The first reduction after a mini servo's motor is a double gear on a fixed 1.4 mm steel pin, turning at up to 3,825 rpm and loaded with 0.013 N m at stall. It rests on a 3.4 mm boss at z 0, and a brass pinion of 9 teeth, module 0.3, shift 0.45, drives it 40:9 at 7.35 mm centres (z −0.35 to 0.85). It drives a glass-filled nylon wheel of 40 teeth, module 0.3, shift −0.5, at 40:10 and 7.5 mm centres (z 1.1 to 2.8), while a further gear stands on its upper end by a 2.4 mm collar at z 2.95. Grease is applied once, and the yearly need is 50,000.

Speed is high and load is low here, so sliding matters more than strength. Unfilled acetal runs well on both the steel pin and the brass pinion. Its own 10-tooth pinion passes on 0.013 N m / 1.5 mm = 9 N, for which I estimate about 40 MPa at the roots, still to be tested.

The 40-tooth wheel is only 0.8 mm thick, enough for about 2 N from the motor, and this saves height for the slower gears. The pinion runs on to z 2.95, past the mating wheel, and its end carries the next gear's collar inside the tooth roots.

It is injection moulded, with the bore cored in the same insert as the teeth so that they run true. The bore is 1.44 mm and has a lead-in at the bottom. Three dimples, 0.15 mm deep, sink the gate scars into the wheel's underside.

CAD program (CadQuery, mm):

```python
"""First gear."""

import math
import cadquery as cq

WALL = 0.85
PRESSURE_ANGLE, BACKLASH = 20, 0.06  # the teeth are thinned for it; the centres are not spread
# module, count, shift, tip, root: tip and root are radii
FIRST_WHEEL = (0.3, 40, -0.45, 6.17, 5.52)
FIRST_PINION = (0.3, 10, 0.5, 1.92, 1.24)
FIRST_FACE = 0.8
SECOND_FACE = 1.7
GAP = 0.2  # between mouldings that pass each other
WHEEL_GAP = 0.3
LONG_PIN_D = 1.4
BORE_PLAY = 0.04
FIT = 0.1
GATE_R, GATE_DIMPLE_D, GATE_DIMPLE_H = 4.3, 1.2, 0.15  # the three gates of each gear on a pin lie sunk in its underside
Z_DECK_UNDER = 14
Z_DECK = Z_DECK_UNDER + WALL
Z_FIRST = Z_DECK + GAP
Z_SECOND = Z_FIRST + FIRST_FACE + WHEEL_GAP
Z_THIRD = Z_SECOND + SECOND_FACE + WHEEL_GAP
COLLAR_H = 0.15  # the third gear stands on the first by a plain collar, inside the pinion's roots


def level(z):
    return cq.Workplane("XY", origin=(0, 0, z))


def polar(radius, angle):
    return radius * math.cos(angle), radius * math.sin(angle)


def teeth(plan, gear, tooth_at=0, gap_at=None):
    """Involute teeth with fully rounded roots: a tooth points along tooth_at, or a gap along gap_at."""
    module, count, shift, tip, root = gear
    alpha, step = math.radians(PRESSURE_ANGLE), 2 * math.pi / count
    base = module * count / 2 * math.cos(alpha)

    def roll(radius):
        return math.sqrt(max(radius ** 2 - base ** 2, 0))

    def half(radius):  # half a tooth, as an angle; under the base circle the flank is radial
        at_base = (math.pi / 2 + 2 * shift * math.tan(alpha) - BACKLASH / 2 / module) / count + math.tan(alpha) - alpha
        return at_base - roll(radius) / base + math.atan(roll(radius) / base)

    centre, gap = root, step / 2 - half(base)
    for _ in range(30):  # the root's round touches the root circle and both flanks
        radial = centre * math.cos(gap) < base
        round_r = centre * math.sin(gap) if radial else base * (step / 2 - half(centre))
        centre = root + round_r
    foot = centre * math.cos(gap) if radial else math.hypot(base, roll(centre) - round_r)
    flank = [math.hypot(base, roll(foot) + (roll(tip) - roll(foot)) * (k / 6) ** 0.7) for k in range(7)]
    first = math.radians(tooth_at) if gap_at is None else math.radians(gap_at) + step / 2
    plan = plan.moveTo(*polar(foot, first - half(foot)))
    for at in (first + k * step for k in range(count)):
        rising = [polar(r, at - half(r)) for r in flank]
        falling = [polar(r, at + half(r)) for r in reversed(flank)]
        if radial:
            plan = plan.lineTo(*rising[0])
        plan = (
            plan.spline(rising[1:], includeCurrent=True)
            .lineTo(*falling[0])
            .spline(falling[1:], includeCurrent=True)
        )
        if radial:
            plan = plan.lineTo(*polar(foot, at + half(foot)))
        plan = plan.threePointArc(polar(root, at + step / 2), polar(foot, at + step - half(foot)))
    return plan.close()


def bore(pin_d, z_low, z_high):
    """A gear's running bore, with a lead-in at the end that finds the pin."""
    r = (pin_d + BORE_PLAY) / 2
    return (
        cq.Workplane("XZ")
        .polyline([(0, z_low), (r + FIT, z_low), (r, z_low + FIT), (r, z_high), (0, z_high)])
        .close()
        .revolve(360, (0, 0, 0), (0, 1, 0))
    )


def gate_dimples():
    """Sinks for the gates' scars, in a gear's underside."""
    return (
        cq.Workplane("XY")
        .polarArray(GATE_R, 0, 360, 3)
        .circle(GATE_DIMPLE_D / 2)
        .extrude(GATE_DIMPLE_H)
    )


height = Z_THIRD - COLLAR_H - Z_FIRST
wheel = teeth(level(0), FIRST_WHEEL, gap_at=0).extrude(FIRST_FACE)
pinion = teeth(level(FIRST_FACE), FIRST_PINION).extrude(height - FIRST_FACE)

result = (
    wheel.union(pinion)
    .cut(bore(LONG_PIN_D, 0, height))
    .cut(gate_dimples())
)
```
